The lid of an underwater electronics box needs a seal. The box goes 2.7 m deep in chlorinated or salt water, which is 0.27 bar from outside, and it may be opened for a new battery.

The groove is in the box's top face: 2.8 mm wide and 1.8 deep, on a rounded rectangle of 144.6 × 108.6 mm with R10.8 corners, measured on its centre line. The lid is flat and closes hard on the face beside the groove, held by ten screws. Between them it may lift by 0.1 mm at first, and nearly 0.2 after years of creep. Plan for 30,000 boxes a year, each with one seal.

The lid's lift sets the height. A seal 2.4 mm high in the 1.8 mm groove is squeezed by 0.6 mm, or 25%. After 0.2 mm of lift, 0.4 mm is left, so it still presses all the way round.

Rubber doesn't shrink when squeezed, so the groove must have space for it. At 1.8 mm wide the section fills about 82% of the groove and can bulge 0.5 mm to each side. One wider than about 2.2 mm would fill the groove and hold the lid off its face.

I choose silicone of 50 Shore A, because it keeps its spring over years and is soft enough for a plastic lid. It is moulded as a closed ring in the groove's own shape, which avoids a glued joint and lies in the corners without stretching. The top edges are rounded by 0.7 mm, so the lid first meets a narrow crest. The foot is flat and stands on the groove's floor.

The part in FreeCAD (millimetres):

```python
"""Pod gasket. As moulded, 50 Shore A: the lid squeezes it by a quarter into its groove, and gives 0.1 between its screws."""

import FreeCAD as App
import Part
from FreeCAD import Vector

POD_X = 72
POD_Y = 54
POD_R = 10.5
CORD = (1.8, 2.4)


def prism(start, end, grow=0.0):
    """The pod's outline, grown outward, drawn along z from start to end."""
    x, y, height = POD_X + grow, POD_Y + grow, end - start
    box = Part.makeBox(2 * x, 2 * y, height, Vector(-x, -y, start))
    corners = [e for e in box.Edges if e.BoundBox.ZLength > height / 2]
    return box.makeFillet(POD_R + grow, corners)


def seal_ring(width, z0, z1):
    return prism(z0, z1, 0.3 + width / 2).cut(prism(z0, z1, 0.3 - width / 2))


gasket = seal_ring(CORD[0], 0, CORD[1])
top_edges = [e for e in gasket.Edges if e.CenterOfMass.z > CORD[1] - 0.01]
gasket = gasket.makeFillet(0.7, top_edges)

result = gasket
Part.show(result)
```
